This is the front half of a small tilting camera's housing. Origin on the tilt axis: x across, z up, f forward. The rear half meets it at f = 0, with two 1.4 mm screws from behind at (x, z) = (-7.2, 6.2) and (7.2, -6.8).

The lens module's board is 16.4 x 7.8 x 1 mm, with its back at f = 4.6 and screws at x = ±6.3. Its 7.5 mm barrel reaches f = 11.7. A servo fills x = -4 to 10, z = -4 to 9.2 and f up to 3.1; it must not shift forward. Pivots at the parting plane are 5.0 mm on the -x side and 3.0 mm on the +x side.

Fixed cheeks stand at x = ±11.5. The camera tilts 90 deg down, and a plate lies above it, whose fixings reach down to z = 13.4. The nose may touch grass or a wall, and the lens should not. It is a visible part; 100,000 a year.

A visible box with small bosses inside suits an ABS moulding with 1.1 mm walls, painted outside.

It is 22.4 mm wide, which leaves 0.3 mm to each cheek. The face lies at f = 12.7, 1.0 mm ahead of the barrel's tip, so a wall touches the face first. Grass would not: the mouth round the lens is 11 mm wide, and if it were open, a blade could reach the glass. The mouth therefore has a counterbore 11.4 mm wide down to f = 12.0, and a clear polycarbonate disc of 11.2 x 0.5 mm is glued into it after painting; the disc lies 0.3 mm ahead of the barrel's tip and 0.2 mm behind the face. The barrel sits in a 7.7 mm hole that opens into a cone, inside a shallow sunk bezel. The upper front corner swings forward and down as the camera tilts, away from the plate above.

Two bosses end at f = 5.6 and take the module's board. Two longer ones reach the parting plane for the housing screws. A pair of ribs near the top bears on the servo's front face, so closing the rear half traps it without more screws. The parting plane runs through the tilt axis. Each half therefore has half of each pivot hole, 5.2 and 4.0 mm, and the servo can be laid in with its output in place before the halves close.

The model, in CadQuery:

```python
"""Camera front. Origin on the tilt axis; forward (f) is -Y."""

import math
import cadquery as cq

WALL = 1.0
SKIN = 1.1
DRAFT = 1.0
RIB_DRAFT = 0.7
WALL_FILLET, RIB_FILLET = 0.5, 0.3  # inside corners between walls, and at the roots of ribs and bosses
SMALL_PILOT = 1.1
SMALL_BOSS = 3.0
HEAD_HALF, HEAD_R, HEAD_FACE, HEAD_EDGE = 11.2, 10.6, 12.7, 0.9
HEAD_SCREWS, MODULE_SCREW = [(-7.2, 6.2), (7.2, -6.8)], 6.3
MODULE_BACK, TRUNNION = 4.6, 5.0
SERVO = (14, 6.2, 13.2)
SPLINE = 3.0


def peg(d, f0, f1, at=(0, 0), draft=RIB_DRAFT):
    """A round boss or hole of diameter d at f0; it narrows toward f1 by the draft."""
    h = f1 - f0
    cone = cq.Solid.makeCone(d / 2, d / 2 - h * math.tan(math.radians(draft)), h)
    place = cq.Location(cq.Vector(at[0], -f0, at[1]), cq.Vector(1, 0, 0), 90)
    return cq.Workplane(obj=cone.moved(place))


def rib(x, z0, z1, f0, f1):
    """A rib 1 mm thick at f0; it widens toward f1 by the draft."""
    more = 2 * (f1 - f0) * math.tan(math.radians(RIB_DRAFT))
    return (
        cq.Workplane("XZ", origin=(x, -f0, (z0 + z1) / 2))
        .rect(1, z1 - z0)
        .workplane(offset=f1 - f0)
        .rect(1 + more, z1 - z0 + more)
        .loft(ruled=True)
    )


def inside_corners(body):
    """The edges along which two faces meet in a sharp inside corner."""
    solid = body.solids().val()
    found = []
    for edge in solid.Edges():
        faces = edge.ancestors(solid, "Face").Faces()
        if len(faces) != 2:
            continue
        middle = edge.positionAt(0.5)
        a, b = (face.normalAt(middle) for face in faces)
        if a.cross(b).Length > 0.3 and solid.isInside(middle + (a - b) * 0.005):
            found.append(edge)
    return body.newObject(found)


def head_half(wall=0.0):
    """The front half of the camera's housing; with wall, the room inside."""
    r = HEAD_R
    side = [(2, -r), (2, r), (-10.6, r - 0.2), (-HEAD_FACE, 7.3), (-HEAD_FACE, -8.7), (-9.6, 0.2 - r)]
    profile = cq.Workplane("YZ").polyline(side).close()
    if wall:
        profile = profile.offset2D(-wall)
    back = 1.0 if wall else 0.0
    wide = HEAD_HALF - wall
    narrow = wide - (14 + back) * math.tan(math.radians(DRAFT))
    plan = (
        cq.Workplane("XY")
        .polyline([(-narrow, -14), (narrow, -14), (wide, back), (-wide, back)])
        .close()
        .extrude(12, both=True)
    )
    half = profile.extrude(15, both=True).intersect(plan)
    if wall:
        return half
    return half.edges("not (|X or >Y)").fillet(HEAD_EDGE)


seat = MODULE_BACK + 1
module_screws = [(MODULE_SCREW, 0), (-MODULE_SCREW, 0)]

room = head_half(SKIN).cut(
    cq.Workplane("XZ", origin=(0, -(HEAD_FACE - SKIN - 0.15), 0)).rect(24, 24).extrude(5)
)
front = head_half().cut(room)
front = inside_corners(front).fillet(WALL_FILLET)

inside = [peg(SMALL_BOSS, 0, 14, at, -RIB_DRAFT) for at in HEAD_SCREWS]
inside += [peg(SMALL_BOSS, seat, 14, at, -RIB_DRAFT) for at in module_screws]
inside += [rib(x, 5.2, HEAD_R, SERVO[1] / 2 + 0.03, 14) for x in (-2, 6)]  # bear on the servo
limit = head_half(WALL / 2)
for s in inside:
    front = front.union(s.intersect(limit))
front = front.union(peg(12.6, HEAD_FACE - 2.4, HEAD_FACE - 0.5, draft=-DRAFT))
front = inside_corners(front).fillet(RIB_FILLET)

# the sunk field in the bezel
depth = 1.15
grow = depth * math.tan(math.radians(30))
field = cq.Sketch().rect(17.6, 13.6).vertices().fillet(1)
field_front = cq.Sketch().rect(17.6 + 2 * grow, 13.6 + 2 * grow).vertices().fillet(1 + grow)
front = front.cut(
    cq.Workplane("XZ", origin=(0, -(HEAD_FACE - 0.15), -0.6))
    .placeSketch(field, field_front.moved(cq.Location(cq.Vector(0, 0, depth))))
    .loft(ruled=True)
)

front = front.cut(
    cq.Workplane("XY")
    .polyline([
        (0, -5),
        (3.85, -5),
        (3.85, -(HEAD_FACE - 1.3)),
        (4.8, -(HEAD_FACE - 1.3)),
        (5.7, -(HEAD_FACE + 0.1)),
        (0, -(HEAD_FACE + 0.1)),
    ])
    .close()
    .revolve(360, (0, 0, 0), (0, 1, 0))
)

# seat of the clear disc, 11.2 x 0.5, that keeps grass off the lens
front = front.cut(peg(11.4, HEAD_FACE - 0.7, HEAD_FACE + 1, draft=-DRAFT))

front = (
    front
    .cut(cq.Workplane("XZ").pushPoints(HEAD_SCREWS).circle(SMALL_PILOT / 2).extrude(6))
    .cut(cq.Workplane("XZ", origin=(0, -seat, 0)).pushPoints(module_screws).circle(SMALL_PILOT / 2).extrude(5.5))
    .cut(cq.Workplane("YZ", origin=(-14, 0, 0)).circle((TRUNNION + 0.2) / 2).extrude(6))
    .cut(cq.Workplane("YZ", origin=(8, 0, 0)).circle((SPLINE + 1) / 2).extrude(6))
)

result = front
```
